The elbow housing of a painting arm joins two drives. Datum: elbow axis; x forward, y toward the upper arm, z up, in mm.
- Elbow reducer: face y66, spigot 120 x 18, sixteen M6 on 133. Its motor: face y34, spigot 80, four M6 on 100.
- Forearm roll axis, along x at z100: bearing 52 x 7 from x78, seal 52 x 4 from x86, 138 gear at x93–107.5. The gear is split; the setting screw that locks its halves for assembly comes out through the rear wall at (y0,z60).
- Countershaft at (y−73.5, z78.9): bearing 22 x 6 ending at x88, 1.2 washer behind; 88 wheel.
- Roll motor at (y−92.3, z125.3): face x78, spigot 50, four M5 on 70.
- Lid: face x130, 5 mm dowels at (y,z) (−70,18), (56,162); ten M5.
- Cover: face y34, M5 at (x,z) (−72,160), (30,162), (−76,54), (−68.4,−61.6), (91.3,−11.2).
- Opposite side: M25 gland (60,140); stop plate, y70, M8 (89.6,8.6), (83.7,33); bracket, y94, M5 (103.8,106.4), (105.8,120.3).
- Hose mast: z195, M6 at x90/112, y−28/20.
- Peak 412 N m; grease inside, mist outside; 800 yearly.

Two drives at right angles, a gear room and several mounting faces belong in one piece, so that the gear centres depend on few machined parts. At 800 a year I cast it in sand, in A356 because the shoulder has to lift it. One core forms the gear room, which opens toward the lid.

The room follows the gears and leaves about 3 mm round the 138 mm one. The wall to the roll motor is 10 mm thick. The wall between elbow motor and reducer is 13.5 mm, with the reducer's spigot ending 0.5 mm short of it.

The roll bearing and its seal share one plain 52 mm bore, cut from the lid side. The lid dowels are held to a 0.03 mm position zone, because the lid carries the other ends of both shafts.

At peak torque each reducer screw takes 412 / (16 x 0.0665) = 387 N, which friction carries. Round the stop plate I mill 5 mm of room, so its fingers have space to bend.

The model, in FreeCAD:

```python
"""Elbow housing."""

import FreeCAD as App
import Part
from FreeCAD import Vector
from math import asin, atan2, copysign, cos, dist, pi, radians, sin, tan


def polar(r, angle, about=(0, 0)):
    return about[0] + r * cos(radians(angle)), about[1] + r * sin(radians(angle))


def bolt_circle(d, count, first=0, about=(0, 0)):
    return [polar(d / 2, first + 360 * k / count, about) for k in range(count)]


def four(width, height, about=(0, 0)):
    return [(about[0] + i * width / 2, about[1] + j * height / 2) for i, j in ((-1, -1), (1, -1), (1, 1), (-1, 1))]


def both_sides(points):
    return [(u, side * v) for u, v in points for side in (1, -1)]


def oblong(u0, u1, v0, v1, r):
    return [(u0 + r, v0 + r, r), (u1 - r, v0 + r, r), (u1 - r, v1 - r, r), (u0 + r, v1 - r, r)]


def centres(a, b):
    return a["module"] * (a["teeth"] + b["teeth"]) / 2


ELBOW_OFFSET = 100
J4_AT = (0, ELBOW_OFFSET)
CENTRE = [(0, 0)]
PITCH = {3: 0.5, 4: 0.7, 5: 0.8, 6: 1, 8: 1.25, 10: 1.5, 12: 1.75, 14: 2, 25: 1.5}
TAP_DRILL = {3: 2.5, 4: 3.3, 5: 4.2, 6: 5, 8: 6.8, 10: 8.5, 12: 10.2, 25: 23.5}
CLEAR = {3: 3.4, 4: 4.5, 5: 5.5, 6: 6.6, 8: 9, 10: 11, 14: 15.5}
COUNTERBORE = {4: 8, 5: 9.5, 6: 11, 8: 14, 10: 17.5}
DRILL_POINT, JIG_POINT = 140, 118
TIGHT = 0.02
STOCK = 3
GLAND_THREAD = 25
MARK_W, MARK_DEPTH = 1.6, 1.2  # zero marks, in line across each joint when its axis stands at zero
CLAMP_HOLE, CLAMP_HEAD = TAP_DRILL[8], 15  # for the sunk screws that hold a casting on its fixture
MOTOR_90 = {"spigot": 80, "pcd": 100}
MOTOR_60 = {"spigot": 50, "pcd": 70}
J3_UNIT = {"flange": 145, "spigot": 120, "depth": 18, "pcd": 133, "count": 16}
J4_PINION, J4_WHEEL = {"module": 0.8, "teeth": 17}, {"module": 0.8, "teeth": 108}
J4_COUNTER, J4_GEAR = {"module": 1, "teeth": 17}, {"module": 1, "teeth": 136}
J4_SETTING = bolt_circle(80, 2, 90)
J4_REAR_SEAL = (45, 52, 4)
SLIM_BEARING = (40, 52, 7)
BEARING_6900 = (10, 22, 6)
WAVE_22 = (17.8, 21.6, 0.3, 1.2)
J3_BUFFER_D = 22
J3_STOP_R = 98
ELBOW_WALL, ELBOW_BACK, J3_SEAT, BARREL_R = 34, 44, 66, 85
J3_END_GAP = 0.5  # between the end of the reducer's spigot and the motor wall
BOX_REAR = 78
BOX_FLOOR = 88
BOX_FRONT = 130
BOX_TOP = 195
BOX_SIDE = -142
GEARBOX = [(-104, 19, 10), (34, 26, 20), (76, 62, 10), (76, 138, 10), (34, 179, 15), (-42, 182, 10), (-132, 144, 10), (-132, 45, 10)]
LID_SCREWS = [(-104, 18), (-35, 16), (36, 17), (77, 62), (77, 138), (34, 184), (-42, 183), (-92, 161), (-133, 120), (-133, 48)]
LID_DOWELS = [(-70, 18), (56, 162)]
SIDE_HOLES = [(89, z) for z in (55, 95, 135)]
BOX_FAR, J3_OUTLET, J4_OUTLET, PORT_SINK = 86, (43, 0), (105, 66), 3
ELBOW_CLAMPS = [(-114, 32), (66, 150)]
J4_COUNTER_WAY, J4_MOTOR_WAY = 196, 112
J4_COUNTER_AT = polar(centres(J4_COUNTER, J4_GEAR), J4_COUNTER_WAY, J4_AT)
J4_MOTOR_AT = polar(centres(J4_PINION, J4_WHEEL), J4_MOTOR_WAY, J4_COUNTER_AT)
GEAR_ROOM = [(*J4_AT, 73), (*J4_MOTOR_AT, 20), (*J4_COUNTER_AT, 48)]
J4_REAR_SEAL_X = 86
SCREW_BOSS_R, SCREW_BOSS_X = 7, BOX_FLOOR + 4  # on the gear room's floor
ELBOW_RIM = [(0, 0, BARREL_R), (91, 3, -5), (120, 20, 12), (120, 156, 12), (-68, 156, 12)]
ELBOW_END = [(0, 0, 74), (80, 3, -5), (120, 20, 12), (120, 154, 12), (-63, 154, 12)]
ELBOW_STEP, ELBOW_FACE = (-40, -52), -146
ELBOW_BOSSES = [(-72, 160), (30, 162), (-76, 54)]
EAR_WAYS = (222, -7)
EAR_R = 92
ELBOW_EARS = [[(*polar(EAR_R, way), 7), (*polar(BARREL_R - 3, way), 9)] for way in EAR_WAYS]
ELBOW_SCREWS = ELBOW_BOSSES + [polar(EAR_R, way) for way in EAR_WAYS]
ELBOW_GLAND, AXIS_CLIP_X = (60, 140), 10
GEARBOX_CLIP = (-42, 104)
J4_SETTING_PORT = (0, ELBOW_OFFSET + J4_SETTING[1][1])  # behind the setting screw when J4 stands at zero
BRACKET_PAD, BRACKET_Y, BRACKET_AT, BRACKET_TURN = oblong(80, 119, 90, 137, 5), 94, (86, 116), 8
STOP_PLATE_WAY = 13.5
STOP_PLATE_HALF = 29.5
STOP_PLATE_RADII = (74, 104)
STOP_ROOM = 5  # round the plate and its buffers, for a finger to swing out as it bends
STOP_PLATE_Y, STOP_PLATE_SCREWS = 70, [polar(90, STOP_PLATE_WAY + side) for side in (-8, 8)]
STOP_LOBE = [(0, 0, BARREL_R), (96, -18, 12), (114, 14, 8), (112, 46, 8)]
MAST_SCREWS = four(22, 48, (101, -4))
POST_SCREWS = both_sides([(19, 7)])
CLIP_REACH = 7
WRIST_BUNDLE_D = 7
BRANCH_D = 7


def spot(way, at, point=(0, 0)):
    u, v = point
    return {"x": Vector(at, u, v), "y": Vector(u, at, v), "z": Vector(u, v, at)}[way[-1]]


def sign(way):
    return -1 if way[0] == "-" else 1


def clip_screw(d, point, way):
    """The screw of a P-clip that holds its bundle over the point, with its tab this way."""
    return polar(d / 2 + CLIP_REACH, way, point)


def post_screws():
    turn = App.Rotation(Vector(0, 1, 0), BRACKET_TURN)
    turned = [turn.multVec(spot("y", 0, p)) for p in POST_SCREWS]
    return [(BRACKET_AT[0] + p.x, BRACKET_AT[1] + p.z) for p in turned]


J3_CLIP_SCREW = clip_screw(BRANCH_D, GEARBOX_CLIP, 180)
AXIS_CLIP_SCREW = clip_screw(WRIST_BUNDLE_D, (AXIS_CLIP_X, ELBOW_OFFSET), 90)


def arcs(outline, inset=0):
    """Start, middle and end of each arc of an outline."""
    rings = [(u, v, r - inset) for u, v, r in outline]
    ways = [atan2(b[1] - a[1], b[0] - a[0]) - asin((b[2] - a[2]) / dist(a[:2], b[:2])) for a, b in zip(rings, rings[1:] + rings[:1])]
    found = []
    for k, (u, v, r) in enumerate(rings):
        sweep_angle = (ways[k] - ways[k - 1]) % copysign(2 * pi, r)
        found.append([(u + r * sin(ways[k - 1] + f * sweep_angle), v - r * cos(ways[k - 1] + f * sweep_angle)) for f in (0, 0.5, 1)])
    return found


def rim(axis, at, outline, inset=0):
    if len(outline) == 1:
        u, v, r = outline[0]
        return Part.Wire([Part.makeCircle(r - inset, spot(axis, at, (u, v)), spot(axis, 1))])
    bends = [[spot(axis, at, p) for p in arc] for arc in arcs(outline, inset)]
    edges = []
    for a, b in zip(bends, bends[1:] + bends[:1]):
        edges += [Part.Arc(*a).toShape(), Part.makeLine(a[2], b[0])]
    return Part.Wire(edges)


def drafted(axis, outline, *levels):
    """A loft of an outline through levels (place along the axis, inset); a level may bring an outline of its own."""
    return Part.makeLoft([rim(axis, at, own[0] if own else outline, inset) for at, inset, *own in levels], True, True)


def prism(axis, outline, start, end):
    return Part.Face(rim(axis, start, outline)).extrude(spot(axis, end - start))


def wedge(axis, points, start, end):
    corners = [spot(axis, start, p) for p in points]
    return Part.Face(Part.makePolygon(corners + corners[:1])).extrude(spot(axis, end - start))


def spun(points):
    """A body of revolution about z from (radius, z) points."""
    corners = [Vector(r, 0, z) for r, z in points]
    return Part.Face(Part.makePolygon(corners + corners[:1])).revolve(Vector(0, 0, 0), Vector(0, 0, 1), 360)


def sink(way, at, points, profile):
    """Spun cutters at points of the face that looks this way, with z along the face's normal."""
    turn = App.Rotation(Vector(0, 0, 1), spot(way, sign(way)))
    return [spun(profile).transformed(App.Placement(spot(way, at, p), turn).toMatrix()) for p in points]


def faced(way, at, u, v, stock=6):
    """A flat across the piece, open at both ends of its run."""
    return [wedge(way, four(u[1] - u[0], v[1] - v[0], (sum(u) / 2, sum(v) / 2)), at, at + sign(way) * stock)]


def bored(way, at, floor, d, points=CENTRE, lead=0):
    """A flat-bottomed bore, with a lead-in chamfer if it is a seat."""
    r, depth = d / 2, abs(at - floor)
    return sink(way, at, points, [(0, 0), *([(r + lead, 0), (r, -lead)] if lead else [(r, 0)]), (r, -depth), (0, -depth)])


def pocket(way, at, floor, outline):
    return [prism(way, outline, at, floor)]


def point_of(d, angle=DRILL_POINT):
    return d / 2 / tan(radians(angle / 2))


def drilled(way, at, points, d, depth, angle=DRILL_POINT):
    return sink(way, at, points, [(0, 0), (d / 2, 0), (d / 2, -depth), (0, -depth - point_of(d, angle))])


def spotfaced(way, at, points, d, depth):
    return sink(way, at, points, [(0, 0), (d / 2, 0), (d / 2, -depth), (0, -depth)])


def stepped_hole(way, at, points, d, depth, pilot, deep):
    return sink(way, at, points, [(0, 0), (d / 2, 0), (d / 2, -depth), (pilot / 2, -depth), (pilot / 2, -deep), (0, -deep - point_of(pilot))])


def tapped(way, at, points, size, depth):
    return stepped_hole(way, at, points, size, depth, TAP_DRILL[size], depth + 3 * PITCH[size])


def marked(way, at, start, end, depth=MARK_DEPTH, width=MARK_W):
    return pocket(way, at, at - sign(way) * depth, [(*p, width / 2) for p in (start, end)])


def reamed(way, at, points, d, depth):
    return stepped_hole(way, at, points, d, depth, d - 0.2, depth + 0.6)


def tip(gear):
    return gear["module"] * (gear["teeth"] + 2)


def motor_screws(motor, about=(0, 0)):
    return bolt_circle(motor["pcd"], 4, 45, about)


def case_screws(unit):
    return bolt_circle(unit["pcd"], unit["count"])


def grease_outlet(way, at, where, reach):
    """A sunk face, a tapped mouth and the grease way behind it."""
    r, thread, end = TAP_DRILL[8] / 2, PORT_SINK + 12, PORT_SINK + reach
    return sink(way, at, [where], [(0, 0), (8, 0), (8, -PORT_SINK), (4, -PORT_SINK), (4, -thread), (r, -thread),
                                   (r, -end), (0, -end - point_of(2 * r))])


def above_sill():
    return wedge("x", [(-160, 10.2), (42, 5.8), (42, 180), (-160, 180)], 60, 150)


def elbow_body():
    y = ELBOW_WALL
    draft = [(BOX_REAR - 2, -150), (150, -150), (150, 90), (BOX_REAR - 4, 90), (BOX_REAR - 5, y)]
    body = prism("x", GEARBOX, 70, BOX_FRONT + STOCK).common(wedge("z", draft, 0, 200))
    web = wedge("z", [draft[0], (BOX_REAR + 5, -150), (BOX_REAR + 8, y), draft[-1]], 0, 200)
    for piece in (
        drafted("y", oblong(BOX_REAR + 1, BOX_FRONT - 1, 180, BOX_TOP + STOCK, 4), (-44, 1.4), (y, 0), (y + 3, 0.1)),  # equipment pad
        drafted("y", [ELBOW_RIM[0], (74, 160, 8), ELBOW_RIM[-1]], (y - STOCK, 0), (y, -0.3), (ELBOW_BACK, 0)),
        drafted("y", STOP_LOBE, (y - 2, 0.3), (y, 0.1), (J3_SEAT + STOCK, 0.8)),
        *(drafted("y", [(*p, 13) for p in STOP_PLATE_SCREWS], (J3_SEAT, 0), (STOP_PLATE_Y + STOCK, 0.3)),),
        drafted("y", ELBOW_EARS[0], (y - STOCK, 0), (y, -0.3), (ELBOW_BACK, 0)),
        drafted("y", BRACKET_PAD, (BOX_FAR - 2, -0.4), (BRACKET_Y + STOCK, 0)),
        elbow_cover_shape().common(above_sill()).common(web),  # web that closes the cover's corners
    ):
        body = body.fuse(piece).removeSplitter()
    return body.cut(sink("+y", y, CENTRE, [(0, -5), (37.2, -5), (37, 0), (37.5, 16), (56.5, 16), (57.5, 40), (0, 40)]))


def screw_bosses(under_gear):
    """Bosses keep the screw holes out of the grease; those that the J4 gears pass over are machined."""
    points = motor_screws(MOTOR_60, J4_MOTOR_AT) + [J3_CLIP_SCREW]
    return [p for p in points if (dist(p, J4_AT) < tip(J4_GEAR) / 2 + SCREW_BOSS_R) == under_gear]


def elbow_core():
    core = drafted("x", GEAR_ROOM, (BOX_FLOOR, 3), (BOX_FLOOR + 2.5, 0.8), (BOX_FRONT + 10, 0))
    for under_gear, top in ((False, SCREW_BOSS_X), (True, SCREW_BOSS_X + STOCK)):
        for p in screw_bosses(under_gear):
            core = core.cut(drafted("x", [(*p, SCREW_BOSS_R)], (BOX_FLOOR - 1, 0), (top, 2)))
    return core.cut(drafted("x", [(*J4_AT, 32)], (BOX_FLOOR - 1, 0), (J4_REAR_SEAL_X + J4_REAR_SEAL[2] + STOCK, 1)))


def stop_plate_seat():
    """It runs on past both fingers, to let the buffers in."""
    ends = [STOP_PLATE_WAY + s * (STOP_PLATE_HALF + 5) for s in (-1, 1)]
    first, last = ((*polar(J3_STOP_R, way), J3_BUFFER_D / 2 + STOP_ROOM) for way in ends)
    edge = [(*polar(STOP_PLATE_RADII[1] + STOP_ROOM - 60, STOP_PLATE_WAY + s * STOP_PLATE_HALF / 3), 60) for s in (-1, 1)]
    return [first, *edge, last, *((*polar(STOP_PLATE_RADII[0], way), 10.5) for way in ends[::-1])]


def elbow_cover_shape():
    r = 7
    return drafted("y", ELBOW_END, (ELBOW_WALL + STOCK, 0, ELBOW_RIM), (ELBOW_STEP[0], 1.4, ELBOW_RIM),
                   (ELBOW_STEP[1], 1.7), *((ELBOW_FACE + r - b, 3.3 + r - a) for a, b in bolt_circle(2 * r, 12)[:4]))


floor, boss = J3_SEAT - J3_UNIT["depth"] - J3_END_GAP, J4_REAR_SEAL_X + J4_REAR_SEAL[2]
elbow = elbow_body().cut(elbow_core())
for cutters in (
    # clamp holes
    drilled("-x", BOX_REAR - 5, ELBOW_CLAMPS, CLAMP_HEAD, 10, JIG_POINT),
    drilled("-x", BOX_REAR - 5, ELBOW_CLAMPS, CLAMP_HOLE, BOX_FRONT - BOX_REAR + 6, JIG_POINT),
    # lid face
    faced("+x", BOX_FRONT, (-150, 95), (0, 205), STOCK + 1),
    # seal boss and screw bosses
    bored("+x", boss + STOCK, boss, 66, [J4_AT]),
    bored("+x", SCREW_BOSS_X + STOCK, SCREW_BOSS_X, 2 * SCREW_BOSS_R + 2, screw_bosses(under_gear=True)),
    # spindle bearing and seal seat
    bored("+x", boss, BOX_REAR - 6, SLIM_BEARING[1], [J4_AT], 0.5),
    # countershaft bearing seat
    bored("+x", BOX_FLOOR, BOX_FLOOR - BEARING_6900[2] - WAVE_22[3], BEARING_6900[1], [J4_COUNTER_AT], 0.5),
    # pinion hole
    drilled("+x", BOX_FLOOR, [J4_MOTOR_AT], 24, 14),
    # lid screws and dowels
    tapped("+x", BOX_FRONT, LID_SCREWS, 5, 12),
    reamed("+x", BOX_FRONT, LID_DOWELS, 5 - TIGHT, 8),
    # cover face, also under the gearbox
    faced("-y", ELBOW_WALL, (-95, BOX_REAR - 5), (-95, 175), STOCK),
    faced("-y", ELBOW_WALL, (60, 130), (-95, 6), STOCK),
    # J3 motor screws
    tapped("-y", ELBOW_WALL, motor_screws(MOTOR_90), 6, 8.5),
    # cover screws
    drilled("-y", ELBOW_WALL, ELBOW_SCREWS, CLEAR[5], 11),
    # axis clip screw
    tapped("-y", ELBOW_WALL, [AXIS_CLIP_SCREW], 5, 12),
    # J3 reducer seat and pilot, J3 motor pilot
    bored("+y", J3_SEAT + STOCK, J3_SEAT, J3_UNIT["flange"] + 1),
    bored("+y", J3_SEAT, floor, J3_UNIT["spigot"], lead=1),
    bored("+y", floor, ELBOW_WALL - STOCK - 0.5, MOTOR_90["spigot"]),
    # J3 case screws
    tapped("+y", J3_SEAT, case_screws(J3_UNIT), 6, 12),
    # gland and its seat
    bored("+y", BOX_FAR, ELBOW_BACK - 1, 35, [ELBOW_GLAND]),
    tapped("+y", ELBOW_BACK - 1, [ELBOW_GLAND], GLAND_THREAD, 15.5),
    # stop plate seat and screws
    pocket("+y", BOX_FAR, STOP_PLATE_Y, stop_plate_seat()),
    tapped("+y", STOP_PLATE_Y, STOP_PLATE_SCREWS, 8, 20),
    # sunk cover screw
    spotfaced("+y", STOP_PLATE_Y, ELBOW_SCREWS[-1:], COUNTERBORE[5], STOP_PLATE_Y - ELBOW_BACK),
    # bracket pad and screws
    faced("+y", BRACKET_Y, (78, 123), (86, 139), STOCK),
    tapped("+y", BRACKET_Y, post_screws(), 5, 10.5),
    # zero mark
    marked("+y", J3_SEAT + STOCK, (-J3_UNIT["flange"] / 2, 0), (-BARREL_R, 0)),
    # grease outlets
    grease_outlet("+y", BOX_FAR, J4_OUTLET, 23),
    grease_outlet("-x", -BARREL_R - 1, J3_OUTLET, 46),
    # motor face
    faced("-x", BOX_REAR, (-150, ELBOW_WALL - 4), (0, 205)),
    # J4 motor pilot and screws
    bored("-x", BOX_REAR, BOX_REAR + 4, MOTOR_60["spigot"], [J4_MOTOR_AT], 0.5),
    tapped("-x", BOX_REAR, motor_screws(MOTOR_60, J4_MOTOR_AT), 5, 8.3),
    # branch clip screw
    tapped("-x", BOX_REAR, [J3_CLIP_SCREW], 5, 7.8),
    # setting port
    tapped("-x", BOX_REAR, [J4_SETTING_PORT], 8, BOX_FLOOR - BOX_REAR + 2.5),
    # equipment pad, mast screws and equipment holes
    faced("+z", BOX_TOP, (70, 140), (-50, 45), STOCK + 1),
    tapped("+z", BOX_TOP, MAST_SCREWS, 6, 12),
    tapped("-y", BOX_SIDE, SIDE_HOLES, 6, 10),
):
    elbow = elbow.cut(cutters)

result = elbow.removeSplitter()
Part.show(result)
```
